A lamp's shade hangs from this arm, which is the most visible line of the product and should sweep rather than turn a hard corner. Take the main pivot as origin, with the arm's neck pointing along x. The shade's pivot is at x = 253 mm and 42 mm below that line, and its neck points straight up. Both necks have M10x1 threads, end 33 mm from their pivots and take 10.5 mm of the arm. A flat mains cord of 5.4 x 3.4 mm is drawn through. Shade and joint hang about 5 N on the far end, and a careless hand may add 20 N. 10,000 a year, for indoor use, in aged brass.

Cord inside and bending outside call for a tube. I use S355 steel, 10 mm outside and 7 mm bore, so that the M10x1 threads are cut straight on the ends and the cord has room.

The worst load is 25 N at 220 mm from the first neck's face, or 5.5 N m. At the root of the thread the section modulus is about 39 mm3, which gives 140 MPa, well under yield.

The tube first rises through 38 degrees on a 125 mm radius, then comes over through 128 degrees on 53 mm. The difference is the 90 degrees needed to enter the second neck from above. Even the tighter radius is over five tube diameters, so the bore stays open for the cord. Straight lengths of 22.5 and 40 mm at the ends leave room for the threads and for the bender's grip. Threads are cut before bending, and brass plating comes last.

A plain bore would end in sharp edges, and these could cut into the mains cord as it is drawn through and each time a joint turns. Both ends therefore have a 90 degree countersink, 7.6 mm across, cut with the threads and left free of burrs. It leaves about 0.6 mm of wall inside the root of the thread.

CAD program (FreeCAD, mm):

```python
"""Arm."""

import math

import FreeCAD as App
import Part
from FreeCAD import Vector

THREAD = 10
BORE = 7
COUNTERSINK = 0.3  # depth at each end of the bore, at 90 degrees
ENGAGE = 10.5  # depth of a tube or stud in each neck
NECK_L = 33
ARM_STRAIGHTS, ARM_BENDS = (22.5, 58, 40), ((125, 38), (53, -128))  # lengths; radius and angle


def polar(length, heading):
    """The vector of a length and a heading in the XY plane."""
    direction = math.radians(heading)
    return Vector(length * math.cos(direction), length * math.sin(direction), 0)


def arm_path():
    """The arm's centre line, from inside the main pivot's neck to inside the shade pivot's."""
    start = Vector(NECK_L - ENGAGE, 0, 0)
    end = start + Vector(ARM_STRAIGHTS[0], 0, 0)
    edges = [Part.LineSegment(start, end).toShape()]
    heading = 0
    for (radius, angle), length in zip(ARM_BENDS, ARM_STRAIGHTS[1:]):
        start = end
        half_chord = 2 * radius * math.sin(math.radians(abs(angle) / 4))
        chord = 2 * radius * math.sin(math.radians(abs(angle) / 2))
        middle = start + polar(half_chord, heading + angle / 4)
        bend_end = start + polar(chord, heading + angle / 2)
        heading += angle
        end = bend_end + polar(length, heading)
        edges.append(Part.Arc(start, middle, bend_end).toShape())
        edges.append(Part.LineSegment(bend_end, end).toShape())
    return Part.Wire(edges)


def sweep(diameter):
    """A round bar along the arm's centre line."""
    circle = Part.makeCircle(diameter / 2, Vector(NECK_L - ENGAGE, 0, 0), Vector(1, 0, 0))
    return arm_path().makePipeShell([Part.Wire(circle)], True, False, 1)


arm = sweep(THREAD).cut(sweep(BORE))

# The cord runs over the bore's ends: countersunk, and free of burrs.
mouths = [
    edge
    for end in arm.Faces
    if isinstance(end.Surface, Part.Plane)
    for wire in end.Wires
    if not wire.isSame(end.OuterWire)
    for edge in wire.Edges
]
arm = arm.makeChamfer(COUNTERSINK, mouths)

result = arm
Part.show(result)
```
